A rubber blade along the right side of a scrubbing deck keeps the dirty water in. This part holds the blade in shape and lets it follow the floor.

Datum: the front pivot, an M6 bolt 68 above the floor; distances run rearward. The pivot rides up by as much as 22. At 296.5 back and 68 above the pivot, an 8 mm sleeve on a sprung crank presses the part down with some 10 N. It rises up to 14, on an arc, and must never bind as the blade tilts.

The blade is 6 thick and lies on the outboard side with a 2 mm clamping strap over it. Three M4 × 12 screws sit at 17.5, 102.5 and 267.5 back, 2 below the pivot. From 323.5 back the blade turns 60° toward the centreline on a 49 mm inner radius. Its flexible lip starts 40 above the floor. Constant detergent; 400 a year.

Since the blade takes its shape from what it is clamped to, the carrier is a strip with the same plan: straight, then curled inboard by 60° with a straight tail. I laser-cut it from 4 mm stainless 304 and curl the end on the rolls. Detergent would creep under a coating at the clamped faces; bare stainless needs none.

The M4 screws settle the thickness. Blade and strap use 8 of their 12 mm, and the last 4 fill threads tapped straight into the sheet, one diameter deep.

The strip's lower edge is 42 above the floor, just over the lip, which stays free to bend. An ear rises near the rear to meet the crank. Its slot is 27 long and 8.4 high: close on the 8 mm sleeve up and down, so the spring acts at once, but with 19 of travel lengthwise for the arc and the tilt. The front hole is 6.6 for the pivot bolt.

CAD program (build123d, mm):

```python
"""Right wiper carrier. The origin is on the floor under the deck's middle, with y rearward and z up; the front pivot is at y = -157.5, z = 68."""

import math
from build123d import *

def sin(a):
    return math.sin(math.radians(a))


def cos(a):
    return math.cos(math.radians(a))


def tan(a):
    return math.tan(math.radians(a))


UP = (0, 0, 1)
apron_top = 145
wiper_x = 462
wiper_t = 4
crank_toe = (139, 136)
block_h = 32
block_zs = (apron_top, 52)
pivot_d = 8
play = 0.4
wiper_knee = 166
wiper_curl = 60
curl_r = 45
wiper_tail = 32
CLEARANCE = {3: 3.4, 4: 4.5, 5: 5.5, 6: 6.6, 8: 9, 10: 11}


def outline(points, inset=0.0):
    """A face through corners (u, v) or (u, v, radius), drawn inward by inset."""
    spots, radii = [Vector(*p[:2]) for p in points], [p[2] if len(p) > 2 else 0 for p in points]
    if sum(a.cross(b).Z for a, b in zip(spots, spots[1:] + spots[:1])) < 0:
        spots, radii = spots[::-1], radii[::-1]
    corners = []
    for before, at, after, r in zip(spots[-1:] + spots[:-1], spots, spots[1:] + spots[:1], radii):
        a, b = (at - before).normalized(), (after - at).normalized()
        turn = math.atan2(a.cross(b).Z, a.dot(b))
        inward = Vector(-a.Y - b.Y, a.X + b.X).normalized()
        at = at + inward * (inset / math.cos(turn / 2))
        r = r and r - math.copysign(1, turn) * inset
        reach = r * abs(math.tan(turn / 2))
        corners.append((at - a * reach, at + inward * math.copysign(r / math.cos(turn / 2) - r, turn), at + b * reach))
    edges = []
    for (start, middle, end), following in zip(corners, corners[1:] + corners[:1]):
        if (end - start).length > 1e-6:
            edges.append(Edge.make_three_point_arc(start, middle, end))
        if (following[0] - end).length > 1e-6:
            edges.append(Edge.make_line(end, following[0]))
    return Face(Wire(edges))


def box(u0, u1, v0, v1, r=0):
    return [(u0, v0, r), (u1, v0, r), (u1, v1, r), (u0, v1, r)]


def prism(view, points, start, end, mode=Mode.ADD):
    """Extrudes an outline seen along "x" (y, z), "y" (x, z), "z" (x, y) or on a plane, from start to end."""
    plane = {"x": Plane.YZ, "y": Plane.XZ, "z": Plane.XY}[view] if isinstance(view, str) else view
    if view == "y":
        start, end = -start, -end
    face = outline(points) if isinstance(points, list) else points
    return extrude(plane.offset(start) * face, amount=end - start, dir=plane.z_dir, mode=mode)


def bore(places, d, depth, above=0.0, mode=Mode.SUBTRACT):
    """Round holes (or, added, round pins) that go down from each place."""
    add([Solid.make_cylinder(d / 2, depth + above).moved(place * Pos(0, 0, -depth)) for place in places], mode=mode)


def strip(points, thickness, radius=None):
    """The section of a bent sheet: one face runs through the points, and the metal lies to their left."""
    radius, spots = radius or thickness, [Vector(*p[:2]) for p in points]
    ways = [(b - a).normalized() for a, b in zip(spots, spots[1:])]
    near, far = [], []
    for point, at, a, b in zip(points, spots, ways[:1] + ways, ways + ways[-1:]):
        left, bend = Vector(-a.Y - b.Y, a.X + b.X).normalized(), a.cross(b).Z
        other = at + left * (thickness / left.dot(Vector(-a.Y, a.X)))
        r = point[2] if len(point) > 2 else radius
        radii = (0, 0) if abs(bend) < 1e-6 else (r + thickness, r) if bend > 0 else (r, r + thickness)
        near.append((at.X, at.Y, radii[0]))
        far.append((other.X, other.Y, radii[1]))
    return near + far[::-1]


def polar(radius, angle, centre=(0, 0)):
    return (centre[0] + radius * cos(angle), centre[1] + radius * sin(angle))


def slot(length, width, u=0, v=0):
    return box(u - length / 2, u + length / 2, v - width / 2, v + width / 2, min(length, width) / 2)


def clear(places, d, grip, series=CLEARANCE):
    """Clearance holes for M d screws through what they clamp."""
    bore(places, series[d], 0.5, grip + 0.5)


def across(x, y, z, way=1):
    """A place on an axis along x, with its own x up."""
    return Location(Plane((x, y, z), x_dir=UP, z_dir=(way, 0, 0)))


blade_pivot = (-157.5, block_zs[1] + block_h / 2)
strap_holes = [(y, 66) for y in (-140, -55, 110)]


def wiper_plan(inside, thickness):
    """A layer of the wiper, seen from above: straight, then curling in at the rear."""
    radius, x = curl_r + inside - wiper_x, inside + thickness
    tangent = (radius + thickness) * tan(wiper_curl / 2)
    return strip([(x, -176), (x, wiper_knee + tangent, radius), polar(tangent + wiper_tail, 90 + wiper_curl, (x, wiper_knee + tangent))], thickness)


def make_left_wiper_carrier():
    with BuildPart() as part:
        prism("z", wiper_plan(wiper_x, wiper_t), 42, 108)
        prism("x", [(100, 100), (162, 100), (160, 150, 12), (119, 150, 12)], wiper_x, wiper_x + wiper_t)
        prism("x", slot(27, pivot_d + play, *crank_toe), wiper_x, wiper_x + wiper_t, Mode.SUBTRACT)
        clear([across(wiper_x, *blade_pivot)], 6, wiper_t)
        bore([across(wiper_x + wiper_t, *at) for at in strap_holes], 4, wiper_t)
    return part.part


result = mirror(make_left_wiper_carrier(), Plane.YZ)
```
